This is the torch end of a welding robot's cable. It must carry current, gas and wire into the torch and turn freely there, so that the wrist doesn't wind up the cable.

Datum: the torch socket's mouth, which is also the front of your part's stop. The socket is 14 mm across and 22 mm deep. A union nut with a 13.2 mm opening holds the stop from behind, with a room 17 mm across inside it, and takes the cable's pull. Its lip begins 2.7 mm behind the mouth and is 2 mm thick.

The cable has five 10 mm² copper ropes, held by a crimp ring of 13 mm bore and 15 mm length. Inside them is a gas hose of 6 mm bore, and inside that a 4 mm wire liner, which passes on through. A louvred contact band, 12 mm wide, and an O-ring 11.5 × 1.5 mm are to work in the socket.

Current is 244 A r.m.s., gas 2 bar, turning up to 395° each way. 1,500 a year.

Everything is round and shares one axis, so it is turned from brass bar, which conducts well enough and cuts fast. Silver plating keeps the turning contact's resistance low.

The journal is 13.95 mm across and 21 mm long, with 0.05 mm of play in the socket. The O-ring's groove comes first, at the mouth, and squeezes the ring by a fifth. The contact band sits behind it in a 12 mm groove. The current's way narrows to 86 mm² under the O-ring and to 59 mm² in the crimped shank: 4.1 A/mm² at most.

A collar, 16.5 mm across and 2.5 mm thick, is the stop that the nut holds, with 0.2 mm of end play.

Behind it the shank drops to 13 mm, which passes through the nut, and then to 10 mm. Between that and the crimp ring, once pressed to 13 mm, lie 54 mm², which 50 mm² of rope fill to 92%: a tight crimp. Loose strands don't pack so closely, so the ring must start with a bore of 14 mm, which gives them 75 mm², and be crimped down to 13 mm. The tail is a 7.2 mm nipple with two grooves, over which the hose is pushed. The 5 mm bore lets gas flow round the liner.

CAD program (CadQuery, mm):

```python
"""Torch pin."""

import cadquery as cq


def groove(top, d, start, width):
    """A turned groove about Z, sunk from the diameter top to d."""
    return (
        cq.Workplane("XY", origin=(0, 0, start))
        .circle((top + 1) / 2)
        .circle(d / 2)
        .extrude(width)
    )


def pin_seal(start):
    """The groove for an O-ring 11.5 x 1.5, which the pin's socket squeezes by a fifth."""
    return groove(PIN_D, PIN_D - 2.4, start, 2)


PIN_D = 14
PIN_PLAY = 0.05
PIN_BORE = 5
PIN_TAIL = -31
NIPPLE_D = 7.2
NIPPLE_ROOT = -21
PIN_R = (PIN_D - PIN_PLAY) / 2
CABLE_END = [
    (PIN_BORE / 2, PIN_TAIL),
    (2.9, PIN_TAIL),
    (NIPPLE_D / 2, PIN_TAIL + 2),
    (NIPPLE_D / 2, NIPPLE_ROOT),
    (5 - 0.3, NIPPLE_ROOT),
    (5, NIPPLE_ROOT + 0.3),
    (5, -9),
    (6.5 - 0.3, -9),
    (6.5, -9 + 0.3),
]
JOURNAL = 21
SWIVEL_COLLAR = (16.5, 2.5)
TORCH_PIN = [
    *CABLE_END,
    (6.5, -SWIVEL_COLLAR[1]),
    (SWIVEL_COLLAR[0] / 2 - 0.2, -SWIVEL_COLLAR[1]),
    (SWIVEL_COLLAR[0] / 2, -SWIVEL_COLLAR[1] + 0.2),
    (SWIVEL_COLLAR[0] / 2, -0.2),
    (SWIVEL_COLLAR[0] / 2 - 0.2, 0),
    (PIN_R, 0),
    (PIN_R, JOURNAL - 0.6),
    (PIN_R - 0.6, JOURNAL),
    (PIN_BORE / 2, JOURNAL),
]

piece = cq.Workplane("XZ").polyline(TORCH_PIN).close().revolve(360, (0, 0, 0), (0, 1, 0))

# hose grooves
for z in (3, 6):
    piece = piece.cut(groove(NIPPLE_D, 6.6, PIN_TAIL + z, 1.5))

# O-ring groove and contact band groove
piece = piece.cut(pin_seal(2)).cut(groove(PIN_D, PIN_D - 1.2, 6, 12))

result = piece
```
